Phase L1 conductor of a rigid, resin-moulded link between a motor circuit breaker and a contactor.

Datum: x right from the middle of the 9 mm web, y back from its front, z up from the lower arm's underside.

- Breaker end: flat, 8 × 2 mm, centred at x -49.5, y 42.1, pointing down to z -11.8.
- Contactor end: flat, 4.4 × 2 mm, centred at x 16.25, y 39.7, pointing up to z 113.
- Arm levels: mid-thickness at z 3.6 and 97.4.
- In the lower arm, L2 and L3 reach out only as far as their own terminals, at x -32 and -14.5.
- L2 fills y 18.5 to 24.5; in the lower arm it slants back at 45° from x -19 outwards. In the web it stands at x -0.1 to 1.9 up to z 32, then moves to x -3.3 to -1.3.
- L3 fills y 26.5 to 32.5 in the lower arm and 10.5 to 16.5 in the upper. In the web it stays right of x -0.1 up to z 83.
- At least 0.8 mm of resin to other phases and to the web's sides.
- 65 A; at most 2.2 W at 100 °C and 27 g. Fault force 6.3 N/mm, borne by the resin.
- 20,000 a year.

L2 and L3 leave the front free in the lower arm and the rear free in the upper, so this bar has to cross L2's lane. It does so low in the web, between z 12 and 28, while L2 is still on the right. L1 stays at x -3.3 to -1.3, which leaves 1.2 mm for resin.

The bar is stamped from 2 mm copper ETP strip, the thickness that both clamps take. A 6 mm run gives 12 mm². Over about 215 mm that is 0.31 mΩ, so 65 A makes 1.3 W cold and about 1.7 W at 100 °C. The copper weighs about 23 g.

The 45° crossing and the slanted run to the breaker blade are cut in the flat. Only four bends remain, with a 1.6 mm inner radius. The blade tips are chamfered and have a lead-in coined 0.2 mm deep on both faces; a shallow nick crosses each blade's front.

The part in CadQuery (millimetres):

```python
"""Bar L1."""

from math import cos, radians, sin, tan
import cadquery as cq

PITCH, DEVICE, WEB = 17.5, 55, 9
CENTRE = (WEB + DEVICE) / 2
POLES = [CENTRE - PITCH, CENTRE, CENTRE + PITCH]
HEIGHT = 101
ARM = 5.7
STEP = 1.5
DEPTH = 43
WALL = 1.2
SKIN = WALL - WEB / 2
T, BAR_W, BEND_R, CORNER_R = 2, 6, 1.6, 1
MID_R = BEND_R + T / 2
FRONT_LANE, MID_LANE, REAR_LANE = 13.5, 21.5, 29.5  # middle depth (y) of each lane; L1 runs in the front one in the lower arm, in the rear one in the upper
Z_LOW, Z_UP = (STEP + ARM) / 2, HEIGHT - (STEP + ARM) / 2  # level of the bars in each arm
LEFT = SKIN + T / 2  # level of the bar in the web
CROSSING = 12  # height at which L1 starts to change lanes
KNEES = (35.5, 45), (33, 60)  # depth and angle at which a bar reaches its blade, in the lower arm and the upper
RUN_FROM = 6  # the flat run in an arm starts this far from the middle of the web
LOWER_W, LOWER_Y, LOWER_TIP, SHOULDER = 8, 42.1, -11.8, -0.5
UPPER_W, UPPER_Y, UPPER_TIP, UPPER_SHIFT = 4.4, 39.7, 113, 1.75
LOWER_X, UPPER_X = -POLES[2], POLES[0] + UPPER_SHIFT
TIP_CHAMFER, LEAD_L, NICK_AT, NICK_W = 1, 1.5, 5.5, 1.5
COIN = 0.2  # depth of the nick, and of the lead-in on each face


def climb():
    """The bar's course (y, z) in the web; L1 changes lanes at 45 degrees."""
    half = BAR_W / 2
    mitre = half * tan(radians(22.5))
    top = CROSSING + REAR_LANE - FRONT_LANE
    body = (
        cq.Workplane("YZ")
        .polyline([
            (FRONT_LANE - half, 0), (FRONT_LANE + half, 0),
            (FRONT_LANE + half, CROSSING - mitre), (REAR_LANE + half, top - mitre),
            (REAR_LANE + half, HEIGHT), (REAR_LANE - half, HEIGHT),
            (REAR_LANE - half, top + mitre), (FRONT_LANE - half, CROSSING + mitre),
        ])
        .close()
        .extrude(WEB, both=True)
    )
    reach = REAR_LANE - MID_LANE
    # Inner corners, then outer ones
    body = (
        body.edges("|X")
        .filter(lambda e: 1 < e.Center().z < HEIGHT - 1 and abs(e.Center().y - MID_LANE) < reach)
        .fillet(BAR_W - half)
    )
    return (
        body.edges("|X")
        .filter(lambda e: 1 < e.Center().z < HEIGHT - 1 and abs(e.Center().y - MID_LANE) > reach)
        .fillet(BAR_W + half)
    )


def arm(upper):
    """The flat run of the bar in an arm: out along one edge to the blade's bend, and back along the other."""
    if upper:
        way, x, y, z, neck, lane = 1, UPPER_X, UPPER_Y, Z_UP, UPPER_W, REAR_LANE
    else:
        way, x, y, z, neck, lane = -1, LOWER_X, LOWER_Y, Z_LOW, BAR_W, FRONT_LANE
    knee, angle = KNEES[upper][0], radians(KNEES[upper][1])
    edges = []
    for side in (1, -1):
        half, throat = side * BAR_W / 2, side * neck / 2
        edges += [
            (way * RUN_FROM, lane - half),
            (x + way * (half + (lane - half - knee) * cos(angle)) / sin(angle), lane - half),
            (x + way * throat, knee + (throat * sin(angle) - half) / cos(angle)),
            (x + way * throat, y - MID_R),
        ][::side]
    return (
        cq.Workplane("XY", origin=(0, 0, z))
        .polyline(edges)
        .close()
        .extrude(T / 2, both=True)
        .edges("|Z")
        .filter(lambda e: abs(e.Center().x) > RUN_FROM + 1 and e.Center().y < y - MID_R - 1)
        .fillet(CORNER_R)
    )


def blade_side(upper):
    """One edge (half width, z) of a blade; its flat back is clamped against a terminal tongue of the contactor (upper) or the breaker."""
    if upper:
        return [(UPPER_W / 2, Z_UP - T), (UPPER_W / 2, UPPER_TIP - TIP_CHAMFER), (UPPER_W / 2 - TIP_CHAMFER, UPPER_TIP)]
    return [(BAR_W / 2, Z_LOW + T), (BAR_W / 2, SHOULDER), (LOWER_W / 2, SHOULDER - (LOWER_W - BAR_W) / 2),
            (LOWER_W / 2, LOWER_TIP + TIP_CHAMFER), (LOWER_W / 2 - TIP_CHAMFER, LOWER_TIP)]


def blade(upper):
    if upper:
        way, x, y, root, tip = 1, UPPER_X, UPPER_Y, Z_UP, UPPER_TIP
    else:
        way, x, y, root, tip = -1, LOWER_X, LOWER_Y, Z_LOW, LOWER_TIP
    side, front, back = blade_side(upper), y - T / 2, y + T / 2
    # The pressed nick across the front, and a lead-in on both faces of the tip
    profile = (
        cq.Workplane("YZ")
        .moveTo(y - MID_R - 1, root - way * T / 2)
        .lineTo(y - MID_R, root - way * T / 2)
        .tangentArcPoint((back, root + way * MID_R), relative=False)
        .lineTo(back, tip - way * LEAD_L)
        .lineTo(back - COIN, tip)
        .lineTo(front + COIN, tip)
        .lineTo(front, tip - way * LEAD_L)
        .lineTo(front, tip - way * (NICK_AT - NICK_W / 2))
        .lineTo(front + COIN, tip - way * (NICK_AT - NICK_W / 2))
        .lineTo(front + COIN, tip - way * (NICK_AT + NICK_W / 2))
        .lineTo(front, tip - way * (NICK_AT + NICK_W / 2))
        .lineTo(front, root + way * MID_R)
        .tangentArcPoint((y - MID_R, root + way * T / 2), relative=False)
        .lineTo(y - MID_R - 1, root + way * T / 2)
        .close()
        .extrude(LOWER_W, both=True)
    )
    face = (
        cq.Workplane("XZ", origin=(0, y, 0))
        .polyline(side + [(-px, pz) for px, pz in reversed(side)])
        .close()
        .extrude(2 * MID_R, both=True)
        .edges("|Y")
        .filter(lambda e: abs(e.Center().z - side[0][1]) > 1)
        .fillet(CORNER_R)
    )
    return profile.intersect(face).translate((x, 0, 0))


# The climb through the web, from one lane to the other
strip = (
    cq.Workplane("XZ")
    .moveTo(-RUN_FROM, Z_LOW - T / 2)
    .lineTo(LEFT - MID_R, Z_LOW - T / 2)
    .tangentArcPoint((LEFT + T / 2, Z_LOW + MID_R), relative=False)
    .lineTo(LEFT + T / 2, Z_UP - MID_R)
    .tangentArcPoint((LEFT + MID_R, Z_UP - T / 2), relative=False)
    .lineTo(RUN_FROM, Z_UP - T / 2)
    .lineTo(RUN_FROM, Z_UP + T / 2)
    .lineTo(LEFT + MID_R, Z_UP + T / 2)
    .tangentArcPoint((LEFT - T / 2, Z_UP - MID_R), relative=False)
    .lineTo(LEFT - T / 2, Z_LOW + MID_R)
    .tangentArcPoint((LEFT - MID_R, Z_LOW + T / 2), relative=False)
    .lineTo(-RUN_FROM, Z_LOW + T / 2)
    .close()
    .extrude(-DEPTH)
    .intersect(climb())
)

# Arms and blades
for upper in (0, 1):
    strip = strip.union(arm(upper)).union(blade(upper))

result = strip
```
